- Carries three pairs of rollers round a small hose pump for air.
- Datum: floor of the round pump chamber, on the motor's axis.
- Chamber: 34 mm across, cover at 11 mm height.
- Hose: 4 mm outside, 1 mm wall, lying against the chamber's wall with its middle at 7.3 mm. Its two walls must be squeezed by 20 %.
- Rollers: bearings 4 x 8 x 3 mm, two on each 4 mm pin, from 4.3 to 10.3 mm height. The pins are 10 mm long.
- Motor shaft: 5 mm, with a flat, ending at 10.5 mm.
- A hexagon key can reach in only from the side, through a 4 mm channel at hose height.
- Torque 0.3 N m, 0.4 N m peak; up to 150 rpm.
- Room air only, no liquid. Yearly need: 150.

The squeeze fixes the orbit. Two 1 mm walls pressed to 1.6 mm put the roller's centre at 17 - 1.6 - 4 = 11.4 mm from the axis.

A 32 mm flange, 3.5 mm thick, holds the three pins and runs 1 mm clear of the chamber wall. The pin holes are 3.97 mm for a press fit and leave 2.6 mm of metal to the rim. The hub is 14 mm across, since the rollers come in to 7.4 mm from the axis. At 10 mm overall height the rotor has 0.5 mm free above and below.

An M3 set screw on the shaft's flat takes the torque. It lies 6.5 mm above the rotor's underside, 7 mm above the chamber's floor, midway between two pins, where the key can pass between the rollers.

The part is turned from 6061 with the 5.02 mm bore reamed; the pin holes are drilled and reamed after, since a drill alone cuts too wide for their press fit, and the screw hole is drilled and tapped. Away from liquids it needs no coating.

CAD program (FreeCAD, mm):

```python
"""Pump rotor, drawn from its underside, which runs 0.5 mm above the chamber's floor."""

import math
import FreeCAD as App
import Part
from FreeCAD import Vector

BACK = Vector(0, 1, 0)
DOWN = Vector(0, 0, -1)
TIGHT = 0.02
DOWEL_FIT = 0.03
LEAD = 0.4
TRACK_D = 34
HOSE_WALL = 1
PUMP_ROLLER, ROTOR_D, ROTOR_T, ROTOR_HUB, ROTOR_H = (4, 8, 3), 32, 3.5, 14, 10  # MR84 in pairs
ROTOR_SCREW_Z = 6.5
ORBIT_R = TRACK_D / 2 - 1.6 * HOSE_WALL - PUMP_ROLLER[1] / 2  # the two walls are squeezed 20 %


def polar(r, angle):
    return r * math.cos(math.radians(angle)), r * math.sin(math.radians(angle))


def ring_of(r, count, start=0):
    return [polar(r, start + 360 * k / count) for k in range(count)]


def on_z(z, points):
    return [Vector(x, y, z) for x, y in points]


def turned(profile):
    """Revolves a profile of (radius, z) about z."""
    points = [Vector(r, 0, z) for r, z in profile]
    face = Part.Face(Part.makePolygon(points + points[:1]))
    return face.revolve(Vector(0, 0, 0), Vector(0, 0, 1), 360)


def holes(points, way, d, depth):
    return [Part.makeCylinder(d / 2, depth, p, way) for p in points]


def lead_ins(points, way, d):
    return [Part.makeCone(d / 2 + LEAD, d / 2, LEAD, p, way) for p in points]


def fitted(points, way, d, depth):
    """Reamed or bored seats with a lead-in."""
    return holes(points, way, d, depth) + lead_ins(points, way, d)


def bar_profile(*steps, bore=0):
    """A profile from steps (diameter, from z, to z) in rising order, with a lead-in at both ends."""
    side = [(d / 2, z) for d, *span in steps for z in span]
    (r0, z0), (r1, z1) = side[0], side[-1]
    return [(bore / 2, z0), (r0 - LEAD, z0), (r0, z0 + LEAD), *side[1:-1], (r1, z1 - LEAD), (r1 - LEAD, z1), (bore / 2, z1)]


ROLLER_PINS = ring_of(ORBIT_R, 3, 90)

rotor = turned(bar_profile((ROTOR_D, 0, ROTOR_T), (ROTOR_HUB, ROTOR_T, ROTOR_H), bore=5 + TIGHT))
for tool in fitted(on_z(ROTOR_T, ROLLER_PINS), DOWN, PUMP_ROLLER[0] - DOWEL_FIT, ROTOR_T):
    rotor = rotor.cut(tool)
for tool in holes([Vector(0, -ROTOR_HUB / 2, ROTOR_SCREW_Z)], BACK, 3, ROTOR_HUB / 2):
    rotor = rotor.cut(tool)

result = rotor.removeSplitter()
Part.show(result)
```
